Job: shut the tool-side half of a fluid coupling whenever the tool is off the robot. A pin on the robot's half pushes the poppet back 2.1 mm to open it; a spring returns it.

Datum: the coupling's front face; depths run backward.

- Seat: 8 mm mouth for 0.5 mm, then a 45° cone to a 9.5 mm throat, which ends at 2.5 mm. A 25° cone then widens to a 13 mm bore.
- Front of the poppet 0.2 mm below the face when shut
- O-ring 7.5 x 1 mm, sealing in the throat
- Spring: 10 mm outside, 7.6 mm inside, its front end at 4.2 mm; 43 N shut, 60 N open
- Guide: stainless steel, 3 mm bore, from 16.2 to 19.2 mm deep
- Nothing may reach beyond 21.7 mm when open
- Up to 100 bar behind it if a line is left live
- Water or oil, five million strokes, 1,200 a year

Metal stops the poppet and rubber seals it. Its 45° cone rests on the seat between 8 and 9.4 mm. A live line at 100 bar pushes 709 N over the throat, which is 37 MPa on that ring of contact, easy for brass. C360 also turns fast and runs well in a steel guide.

The O-ring sits in a full groove, 7.8 mm across and 1.3 mm wide. In the 9.5 mm throat it has 0.85 mm of depth for a 1 mm cord, so it is squeezed by 15 %. It leaves the throat within the first millimetre of stroke, and the rest opens the passage. On the way back the 25° cone leads it in.

A 7.4 mm hub centres the spring. The 2.95 mm tail runs in the 3 mm guide and ends flush with the guide's back when shut. Pushed in by 2.1 mm, it still stays within its limit. The piece is turned from bar, tail first.

The part in CadQuery (millimetres):

```python
"""Valve poppet, as it lies when shut. The coupling's front face is at z = 3.7 and z points forward, so a depth in the brief is 3.7 - z."""

import math
import cadquery as cq

BREAK = 0.4  # lead-in of bores and spigots
NOSE_Z = 3.7
PLUG_BORE = 13
PLUG_MOUTH_D = 8
TIP_PLAY = 0.2
TIP_SUNK = 0.2
PLUG_LAND = 0.5
POPPET_GROOVE, POPPET_COLLAR_D, POPPET_COLLAR_Z = (7.8, 2.3, 1), 9.4, -0.5
POPPET_HUB_D, POPPET_HUB_Z, POPPET_TAIL_D = 7.4, -2, 2.95
GUIDE_T = 3
VALVE_SPRING_L = 12
GUIDE_Z = POPPET_COLLAR_Z - VALVE_SPRING_L


def tan(angle):
    return math.tan(math.radians(angle))


def groove(d, start, end, open_to):
    """A turned groove with its floor at diameter d."""
    return cq.Workplane("XY", origin=(0, 0, end)).circle(open_to / 2).circle(d / 2).extrude(start - end)


def on_cone(point, angle, d):
    """The point of diameter d on a cone through a (radius, z) point, which opens toward -z at that angle to the axis."""
    return d / 2, point[1] - (d / 2 - point[0]) / tan(angle)


PLUG_SEAT = (PLUG_MOUTH_D / 2, NOSE_Z - PLUG_LAND)
POPPET_TIP_D = PLUG_MOUTH_D - TIP_PLAY
POPPET_TAIL_Z = GUIDE_Z - GUIDE_T
POPPET_OUTSIDE = [
    (0, NOSE_Z - TIP_SUNK),
    (POPPET_TIP_D / 2, NOSE_Z - TIP_SUNK),
    on_cone(PLUG_SEAT, 45, POPPET_TIP_D),
    on_cone(PLUG_SEAT, 45, POPPET_COLLAR_D),
    (POPPET_COLLAR_D / 2, POPPET_COLLAR_Z),
    (POPPET_HUB_D / 2, POPPET_COLLAR_Z),
    (POPPET_HUB_D / 2, POPPET_HUB_Z + BREAK),
    (POPPET_HUB_D / 2 - BREAK, POPPET_HUB_Z),
    (POPPET_TAIL_D / 2, POPPET_HUB_Z),
    (POPPET_TAIL_D / 2, POPPET_TAIL_Z + BREAK),
    (POPPET_TAIL_D / 2 - BREAK, POPPET_TAIL_Z),
    (0, POPPET_TAIL_Z),
]

poppet = (
    cq.Workplane("XZ")
    .polyline(POPPET_OUTSIDE)
    .close()
    .revolve(360, (0, 0, 0), (0, 1, 0))
    .cut(groove(*POPPET_GROOVE, PLUG_BORE))
)

result = poppet
```
